The free upper end of a drill's lead screw needs steadying. Datum: screw axis, z 0 at 8 mm below the screw's end, x towards the supporting plate, in mm.

- Screw: Ø8, up to 210 rpm. Its thrust is taken at the other end, so only its own 80 g weighs here when the tool lies on its side.
- Supporting plate: face at x 16, 6 thick, with countersunk M3 holes at y −10 and 2, z 4.
- A turning core bit, Ø86, passes with its axis at x −42, y −36.
- Room: z −13.8 to 10, above the screw heads of the lead nut at the top of its stroke; a rail carriage passes at y −22.
- Concrete dust, no lubrication service.
- 12 a year.

With under 1 N to carry at 210 rpm, the screw can run directly in plain nylon. PA12 needs no bearing and no oil, and powder printing gives the bracket its shape without a set-up.

The bore is 8.3 mm: 0.15 mm all round lets the screw turn freely and still stops it whipping.

The core bit sets the outline. Its edge passes about 12 mm from the screw axis, so the eye round the screw is only Ø16, which leaves about 4 mm. Behind the eye, a block 22 mm wide and 8 mm thick reaches back to the plate.

Nylon holds a fine thread badly, so two 4 mm holes take M3 inserts. The holes are 8 mm deep, which leaves room for the screw tips behind 5 mm inserts.

The model, in build123d:

```python
"""Quill head."""

from build123d import *

TOOL_PLATE_X = 56
TOOL_T = 6
COLUMN_X = TOOL_PLATE_X - TOOL_T
LEAD_X = 34
FOOT_T = 8
FOOT_SCREWS = (-10, 2)
X = Vector(1, 0, 0)
Z = Vector(0, 0, 1)
CUT = Mode.SUBTRACT


def seat(at, out, along=None):
    """The place whose z points along out."""
    return Plane(origin=at, x_dir=along, z_dir=out).location


def block(x, y, z, mode=Mode.ADD):
    with Locations((min(x), min(y), min(z))):
        Box(*(abs(b - a) for a, b in (x, y, z)), align=Align.MIN, mode=mode)


def bosses(d, length, way, *starts, mode=Mode.ADD):
    with Locations(*[seat(at, way) for at in starts]):
        Cylinder(d / 2, length, align=(Align.CENTER, Align.CENTER, Align.MIN), mode=mode)


def holes(d, depth, way, *starts):
    bosses(d, depth, way, *starts, mode=CUT)


def sockets(d, depth, way, *starts, lead=0.5):
    """Holes with a lead-in."""
    holes(d, depth, way, *starts)
    with Locations(*[seat(at, way) for at in starts]):
        Cone(d / 2 + lead, d / 2, lead, align=(Align.CENTER, Align.CENTER, Align.MIN), mode=CUT)


FOOT_BACK = COLUMN_X - LEAD_X

with BuildPart() as head:
    bosses(16, FOOT_T, Z, (0, 0, 0))
    block((0, FOOT_BACK), (-15, 7), (0, FOOT_T))
    sockets(8.3, FOOT_T, Z, (0, 0, 0))
    holes(4, 8, -X, *[(FOOT_BACK, y, FOOT_T / 2) for y in FOOT_SCREWS])

result = head.part
```
